- Job: slides in the body of a 5/2 air valve and joins supply to one outlet while the other outlet exhausts.
- Datum: middle of a 7 mm reamed bore, 57 mm long. Supply chamber from −2.8 to 2.8 mm; outlet chambers from 6.2 to 11.8 and exhaust chambers from 15.2 to 20.7 mm, on both sides. Bore edges have lead-ins 0.35 mm long.
- Travel: 2 mm each way from the middle. Halfway, supply must not reach an exhaust. Nothing may leak from the bore's ends.
- Seals: six HNBR rings, 3.7 mm inside, 7.1 outside, 0.9 thick.
- Ends: pushed by flat piston noses of 5.4 mm, 53 mm apart, each with a small moulding stub at its centre. Up to 86 N.
- Open paths: at least 20 mm².
- Dry filtered air, greased for life; 200,000 a year.

The seals set the lengths. The switching rings sit at ±3.15 and ±14.85 mm, where the lead-ins end, so all four close their lands at mid-stroke. The end rings at ±24.8 mm stay in plain bore over the whole travel.

Grooves have a 3.8 mm root. That leaves 1.6 mm for a ring 1.7 mm high, a squeeze of 6%, and the grooves are at least 1.3 mm deep to hold the rings against the air.

Between the collars the spool thins to 2.8 mm, which leaves a ring of 32 mm² for air. Collars of 6.4 mm with sloping flanks open 24 mm² past the land. The waist carries 86 N at 86 / 6.2 = 14 MPa, easy for 6061-T6.

The ends are 6.9 mm and guide the spool. Centre holes serve the lathe and clear the pistons' moulding stubs.

It is turned from bar, lands and grooves in one chucking so that they run true, then hard anodised.

The model, in FreeCAD:

```python
"""Spool."""

from math import radians, tan

import FreeCAD as App
import Part
from FreeCAD import Vector

BODY_END = 28.5
BORE, STROKE, LEAD_IN = 7, 4, (0.35, 0.2)
CHAMBERS = [(-2.8, 2.8, 10), (6.2, 11.8, 7.5), (15.2, 20.7, 10)]  # from, to and diameter of 1, 2 and 3; 4 and 5 mirror them
SPOOL_END, SPOOL_D, COLLAR_D, WAIST_D, CENTRE_DEPTH = BODY_END - STROKE / 2, BORE - 0.1, 6.4, 2.8, 1.5
SEAL_X = (CHAMBERS[0][1] + LEAD_IN[0], CHAMBERS[2][0] - LEAD_IN[0], 24.8)  # in mid-stroke all four switching seals stand on their lands
SEAL_ROOT = 3.8
SEAL_W = 1.1


def spool_outline():
    """(x, radius) from the middle to one end, without the seal grooves."""
    waist, collar, crest, end = WAIST_D / 2, COLLAR_D / 2, SEAL_W / 2 + 0.1, SEAL_X[2]
    collars = [point for x in SEAL_X[:2] for point in ((x - crest - 0.9, waist), (x - crest, collar), (x + crest, collar), (x + crest + 0.9, waist))]
    return [*collars, (end - 3, waist), (end - 2.2, SPOOL_D / 2), (SPOOL_END - 0.4, SPOOL_D / 2), (SPOOL_END, SPOOL_D / 2 - 0.4)]


half = [*spool_outline(), (SPOOL_END, CENTRE_DEPTH * tan(radians(30))), (SPOOL_END - CENTRE_DEPTH, 0)]
points = [Vector(x, r, 0) for x, r in half[::-1]] + [Vector(-x, r, 0) for x, r in half]
profile = Part.Face(Part.makePolygon(points + points[:1]))
grooves = [Part.makePlane(SEAL_W, 2, Vector(side * x - SEAL_W / 2, SEAL_ROOT / 2, 0)) for x in SEAL_X for side in (1, -1)]
profile = profile.cut(grooves).Faces[0]
spool = profile.revolve(Vector(0, 0, 0), Vector(1, 0, 0), 360)

result = spool
Part.show(result)
```
